This is the outboard half of a toy robot's left forearm. It hinges at the elbow and holds a hand that does not turn. Datum: elbow axis on the open face; x rearward, y up toward the shoulder, z outboard.

- Upper arm: round tongue, 14.8 mm across, faces at z = ±5.5. It is hollow; its outboard wall, from z = 3.9 to 5.5, is bored 4.95 mm. Outboard of z = 5.2 the arm has a round recess about the elbow axis, 15.9 mm across. The arm's front edge is bevelled by 43°; the elbow must bend 95°.
- Friction ring on the tongue's outboard face: 5 mm inside, 1.5 mm cord, squeezed to 1.14 mm.
- Hand: stem 11 mm wide and 9 mm deep, entering at y = -38. Its web lies from z = -4.5 to -2, with a 4.75 mm hole at y = -29; outboard of the web stand two flanges, 7.9 mm apart.
- Inner half: 4.8 mm sockets, 1 mm deep, for 2.2 mm screws at y = 0 (mouth at z = 0) and y = -29 (mouth at z = -4.5).
- Load: 10 g held 60 mm from the elbow; 850 mm drop.
- 200,000 a year.

Two screws have to do everything here: close the forearm, form the elbow and hold the hand. The half is moulded in ABS with 1.6 mm walls.

At the elbow a 4.6 mm screw boss runs through the outboard half of the tongue and is the pivot there. Round it a seat ends at z = 6.64, which squeezes the ring to 1.14 mm against the tongue. The accessory alone asks 0.01 x 9.81 x 60 = 6 mN m of that friction. The disc over the joint is 15 mm across, and the front edge is bevelled by 52°, which completes the 95°.

At the wrist the second boss reaches past the open face to z = -5.5, through the hole in the stem. A 6.4 mm shoulder on it stops 0.05 mm from the web, so the hand is trapped when the halves close. The end wall has a window for the stem with sides leaning 3.2°, where the mould's halves meet.

A raised plate and bar decorate the outside.

The part in CadQuery (millimetres):

```python
"""Left outer forearm."""

import math
import cadquery as cq

FOREARM_LENGTH = 38
WALL = 1.6
DRAFT, SHUT_OFF = 1.5, 3.2  # walls, and the edges of windows where the mould's halves shut on each other
PILOT_D = 1.8
PILOT_DEPTH = 18
PIN_DRAFT = 0.55
BOSS_D = 4.6
SPIGOT = 1  # a boss enters its mate by this much and locates the halves
CORD = 1.5
SQUEEZE = 0.24
RING_ROOM = CORD * (1 - SQUEEZE)
ELBOW_BEVEL, ELBOW_DISC_D, ELBOW_DISC_FACE, ELBOW_TONGUE = 52, 15, 12.8, 5.5
PIVOT_SCREW = [(0, 0, 0)]
FOREARM = [(-38, -8, 8, 7.5, 7.5, 2.5), (-30, -10, 10.5, 9.8, 9.8, 3), (-20, -12, 12.5, 12.3, 12.3, 3.5), (-10, -12.3, 13, 12.3, 12.3, 3.5), (1, -11, 11, 11, 11, 3)]
FOREARM_PLATE = [(-5, -27), (3, -29), (7, -21), (7, -12), (2, -10.5), (-2, -15), (-6.5, -19)]
FOREARM_BAR = [(-2, -23.5), (5.2, -22), (6, -17.5), (0.5, -18.5)]
WRIST_STEM, WRIST_WEB, WRIST_PIN = (11, 4.5), -2, 9  # a channel: its width and half depth, the face of its web, and its screw


def slope(degrees):
    return math.tan(math.radians(degrees))


def oblong(x0, x1, y0, y1):
    return [(x0, y0), (x1, y0), (x1, y1), (x0, y1)]


def rounded(points, blend, closed=True):
    """A wire through the points, each corner eased over blend to either side."""
    edges, eased = [], []
    for k, p in enumerate(points):
        ease = blend if closed or 0 < k < len(points) - 1 else 0
        eased.append([p + (q - p) * min(ease / (q - p).Length, 0.42) for q in (points[k - 1], points[(k + 1) % len(points)])])
    for k, (a, b) in enumerate(eased):
        if (a - b).Length > 1e-6:
            edges.append(cq.Edge.makeBezier([a, points[k], b]))
        edges.append(cq.Edge.makeLine(b, eased[(k + 1) % len(points)][0]))
    return cq.Wire.assembleEdges(edges)


def outward(points, k):
    """How corner k of an anticlockwise outline moves when its sides move out by 1."""
    a, b = (points[k] - points[k - 1]).normalized(), (points[(k + 1) % len(points)] - points[k]).normalized()
    return cq.Vector(a.y + b.y, -a.x - b.x, 0) * (1 / (1 + a.dot(b)))


def prism(outline, z0, z1, draft=DRAFT, inset=0, blend=0):
    """An outline at z0, drawn to z1 and narrowing on the way by draft."""
    points = [cq.Vector(x, y, 0) for x, y in outline]
    if sum(p.cross(q).z for p, q in zip(points, points[1:] + points[:1])) < 0:
        points.reverse()
    levels = (z0, inset), (z1, inset + abs(z1 - z0) * slope(draft))
    wires = [rounded([p - outward(points, k) * shrink + cq.Vector(0, 0, z) for k, p in enumerate(points)], blend) for z, shrink in levels]
    return cq.Workplane(obj=cq.Solid.makeLoft(wires, True))


def post(at, d, z0, z1, draft):
    """A round post or hole, d across at z0, widening by draft toward z1."""
    seat, high = cq.Plane((at[0], at[1], z0), (0.6, 0.8, 0), (0, 0, z1 - z0)), abs(z1 - z0)
    cone = cq.Solid.makeCone(d / 2, d / 2 + high * slope(draft), high)
    return cq.Workplane(obj=cone.moved(cq.Location(seat)))


def turned(profile, origin=(0, 0, 0)):
    """A solid of revolution from (radius, distance along the axis) points."""
    seat = cq.Plane(origin, (0.6, 0.8, 0), (0.8, -0.6, 0))
    return cq.Workplane(seat).polyline(profile).close().revolve(360, (0, 0, 0), (0, 1, 0))


def limb_section(front, back, high_front, high_back, chamfer, lean=5):
    rear, fore = (high_back - chamfer) * slope(lean), (high_front - chamfer) * slope(lean)
    return [(back, 0), (back - rear, high_back - chamfer), (back - rear - chamfer, high_back), (front + fore + chamfer, high_front), (front + fore, high_front - chamfer), (front, 0)]


def between(rows, y):
    """The row at y, on curves that pass through the given rows and never overshoot them."""
    k = min(max(sum(r[0] <= y for r in rows) - 1, 0), len(rows) - 2)
    rate = lambda j, i: (rows[j + 1][i] - rows[j][i]) / (rows[j + 1][0] - rows[j][0])
    step = rows[k + 1][0] - rows[k][0]
    t, row = (y - rows[k][0]) / step, []
    for i in range(1, len(rows[0])):
        pairs = [(rate(max(j - 1, 0), i), rate(min(j, len(rows) - 2), i)) for j in (k, k + 1)]
        p, q = [2 * a * b / (a + b) * step if a * b > 0 else 0 for a, b in pairs]
        row.append((1 - t) ** 2 * ((1 + 2 * t) * rows[k][i] + t * p) + t * t * ((3 - 2 * t) * rows[k + 1][i] + (t - 1) * q))
    return row


def body(rows, section, inset=0, blend=1.2, count=8):
    """Half of a link, lofted along y through rows (y, sizes of the section). With an inset it is the room inside, and reaches past the seam; a negative one lies outside the skin."""
    first, last = rows[0][0], rows[-1][0]
    corners = lambda y: [cq.Vector(x, z, 0) for x, z in section(*between(rows, min(max(y, first), last)))]
    fine = [first + inset + (last - first - 2 * inset) * k / 60 for k in range(61)]
    shapes = [corners(y) for y in fine]
    run = [0]
    for a, b in zip(shapes, shapes[1:]):
        run.append(run[-1] + math.hypot(fine[1] - fine[0], max((p - q).Length for p, q in zip(a, b))))
    wires = []
    for k in range(count):
        along = run[-1] * k / (count - 1)
        i = min(sum(r <= along for r in run) - 1, 59)
        y = fine[i] + (fine[1] - fine[0]) * (along - run[i]) / (run[i + 1] - run[i])
        points = corners(y)
        if inset:
            ways = [cq.Vector(1, 0, 0), *(outward(points, j) for j in range(1, len(points) - 1)), cq.Vector(-1, 0, 0)]
            near = [(corners(y + inset * math.sin(a / 4)), inset * math.cos(a / 4)) for a in range(-6, 7)]
            reach = [(max if inset > 0 else min)((p - other[j]).dot(way) / way.dot(way) + r for other, r in near) for j, (p, way) in enumerate(zip(points, ways))]
            points = [p - way * r for p, way, r in zip(points, ways, reach)]
        if inset > 0:
            for j, i in ((0, 1), (-1, -2)):
                points[j] += cq.Vector(abs(points[j].x - points[i].x) / max(points[i].y, 3) * (1 if j == 0 else -1), -1, 0)
        tilt = slope(DRAFT) * (1 - 2 * (y - fine[0]) / (fine[-1] - fine[0]))
        points = [cq.Vector(p.x, y + p.y * tilt, p.y) for p in points]
        wires.append(rounded(points, max(blend - 0.4 * inset, 0.5), closed=False))
    return cq.Workplane(obj=cq.Solid.makeLoft(wires))


def floor(inset):
    """Where a form starts: on the seam, or past it for a room."""
    return -1 if inset > 0 else 0


def relief(raised, outline, z0, draft=3, blend=0, high=20):
    """The part of a raised skin that lies within an outline."""
    return raised.intersect(prism(outline, z0, z0 + high, draft, blend=blend))


def height(form, at):
    line = cq.Edge.makeLine(cq.Vector(at[0], at[1], -50), cq.Vector(at[0], at[1], 50))
    return max(v.Z for v in line.intersect(form.val()).Vertices())


def within(middle, features):
    """Bosses and ribs, ended in the middle of the wall that they stand on."""
    limit = middle.union(cq.Workplane(origin=(0, 0, -50)).box(700, 700, 100))
    return [feature.intersect(limit) for feature in features]


def bosses(screws):
    return [post(s, BOSS_D, s[2] - SPIGOT, 40, 0.6) for s in screws]


def pilots(screws, room):
    """They core each boss down to the wall, as far as a pin can reach."""
    return [post(s, PILOT_D, s[2] - SPIGOT, min(height(room, s) - 0.3, s[2] - SPIGOT + PILOT_DEPTH), -PIN_DRAFT) for s in screws]


def bevelled(angle, inset):
    """All of a link that lies below the elbow: level behind it, bevelled in front so that the arm can bend."""
    outline = [(-30, -30 * slope(angle)), (0, 0), (30, 0), (30, -60), (-30, -60)]
    return prism(outline, -2, 30, DRAFT, inset - 2 * slope(DRAFT))


def forearm_form(inset):
    r, face = ELBOW_DISC_D / 2 - inset, ELBOW_DISC_FACE - inset
    disc = turned([(0, floor(inset)), (r + 0.1, floor(inset)), (r - 0.1, face - 1 + inset / 2), (r - 1.1 + inset / 2, face), (0, face)])
    return body(FOREARM, limb_section, inset).intersect(bevelled(ELBOW_BEVEL, inset)).union(disc)


def forearm_screws():
    return PIVOT_SCREW + [(0, WRIST_PIN - FOREARM_LENGTH, -WRIST_STEM[1])]


def forearm_notches():
    """Room for the upper arm's tongue, and the window for the hand's stem."""
    wide, half = WRIST_STEM
    wrist = prism(oblong(-wide / 2 - 0.15, wide / 2 + 0.15, -FOREARM_LENGTH - 0.5, -FOREARM_LENGTH + WALL + 1), half + 0.05, -1, -SHUT_OFF)
    return [post((0, 0), ELBOW_DISC_D + 0.55, ELBOW_TONGUE + 0.3, -1, SHUT_OFF), wrist]


def elbow_ring():
    return turned([(3.2, 0), (3.6, -0.5), (4.4, -0.5), (4.8, 0), (4.8, 1), (3.2, 1)], (0, 0, ELBOW_DISC_FACE))


def make_left_outer_forearm():
    screws = forearm_screws()
    seats = [post(screws[0], 7.6, ELBOW_TONGUE + RING_ROOM, 20, 1), post(screws[1], 6.4, WRIST_WEB + 0.05, 20, 0.7)]
    room = forearm_form(WALL)
    shell = forearm_form(0)
    for high, outline in ((0.6, FOREARM_PLATE), (1.1, FOREARM_BAR)):
        shell = shell.union(relief(body(FOREARM, limb_section, -high), outline, 7, 5, 1))
    for hollow in [room, elbow_ring(), *forearm_notches()]:
        shell = shell.cut(hollow)
    for feature in within(forearm_form(WALL / 2), bosses(screws) + seats):
        shell = shell.union(feature)
    for pilot in pilots(screws, room):
        shell = shell.cut(pilot)
    return shell


result = make_left_outer_forearm()
```
